To empty a fogging robot's mist chamber, a small pump on its lid draws 1 litre a minute from the lowest point. The part between them stands upright through an 8.3 mm hole in the 5 mm PP lid. Above the lid's top face it seals in the pump's inlet, 8.1 mm in bore and 14.5 mm deep. The chamber's floor lies 134 mm below that face, and on one side it begins to curve up into the wall, by about 0.3 mm under the part's edge. Disinfectant and descaler pass through, and as little as possible should stay behind. The yearly need is 1,000.

Lid hole and pump inlet both call for an outside diameter of 8 mm, so stock PP pipe of 8 x 1 mm only has to be sawn to length. PP stands both liquids and can be welded to the lid.

Through the 6 mm bore, 1 litre a minute flows at 0.6 m/s, slow enough for a small pump's suction.

The length settles how much liquid stays behind. I end the pipe 1.5 mm above the floor. The ring-shaped gap is then π × 6 × 1.5 = 28 mm², the same as the bore, so it doesn't throttle the flow; the curve on one side takes a little of that. Closer would choke the pump, and higher would leave more liquid. From there to 14 mm above the lid makes 146.5 mm, which leaves 0.5 mm at the end of the pump's inlet. Both ends are cut square.

The part in CadQuery (millimetres):

```python
"""Dip pipe. It is drawn upright from its lower end at z = 0; SHELF_Z, LID_Z, LID_TOP and DIP_Z are heights above the ground the robot stands on."""

import cadquery as cq

SHELF_Z = 430
CHAMBER_WALL = 3
LID_T = 5
GASKET_T = 2
LID_Z = SHELF_Z + CHAMBER_WALL + GASKET_T
DIP_PIPE = (8, 1)
DIP_Z = 307.5
DIP_SEAT = 14


def make_pipe(length, d, wall):
    return cq.Workplane("XY").circle(d / 2).circle(d / 2 - wall).extrude(length)


LID_TOP = LID_Z + LID_T

result = make_pipe(LID_TOP + DIP_SEAT - DIP_Z, *DIP_PIPE)
```
